I'm after half of a split plain bearing for a square carbon tube, 16 mm, ground h7, that slides up and down with every pick.

The bearing sits in a two-part metal clamp, 26 high. The clamp's pocket is 21.1 wide along the split and 21 deep over both halves, split down the middle, and its halves must close fully on each other. Nothing but the bearing's own shape may hold it there. Two more tubes run alongside, their near faces 14.5 mm from the centre. This bearing only guides; other bearings carry the shaft's torque.

No grease, as it works above food, and it is hosed daily. Two halves make a bearing, and we need 240 halves a year.

Running dry on ground carbon in a wet place points to acetal, milled, with the running groove finished from one zero so that its play is repeatable.

The groove is 16.1 across, 0.05 of play a side. As the bearing only guides, it can run that free without adding lost motion to the drive. The wall is 2.5 nominal, which makes the bearing 21 square. That fills the pocket's 21 mm depth, leaves 0.05 a side in its 21.1 mm width, and stays 4 mm clear of the neighbouring tubes.

Each half stops 0.2 short of the split, so the clamp closes on metal and never squeezes the bearing.

To hold itself, the slide runs 8 mm past the clamp at both ends, with rims 2 mm high and 26.1 apart that hook over it. That also makes the guide 42 long on a 16 mm tube, which keeps it from tipping. The rims' outer corners are cut by 2.

The model, in build123d:

```python
"""Middle slide."""

from build123d import *

MIDDLE_TUBE = 16
CLAMP_H = 26
SLIDE_WALL, SLIDE_RIM, SLIDE_RIM_L, SLIDE_GAP = 2.5, 2, 8, 0.2
MIDDLE_SLIDE_PLAY = 0.05
tube = MIDDLE_TUBE
play = MIDDLE_SLIDE_PLAY

half = tube / 2 + SLIDE_WALL
with BuildPart() as slide:
    with BuildSketch() as plan:
        Polygon((-half, SLIDE_GAP), (half, SLIDE_GAP), (half, half + SLIDE_RIM), (-half, half + SLIDE_RIM), align=None)
        chamfer(plan.vertices().group_by(Axis.Y)[-1], SLIDE_RIM)
        Rectangle(tube + 2 * play, tube + 2 * play, mode=Mode.SUBTRACT)
    extrude(amount=CLAMP_H / 2 + SLIDE_RIM_L, both=True)
    with Locations((0, half, 0)):
        Box(2 * half, SLIDE_RIM, CLAMP_H + 0.1, align=(Align.CENTER, Align.MIN, Align.CENTER), mode=Mode.SUBTRACT)

result = slide.part
```
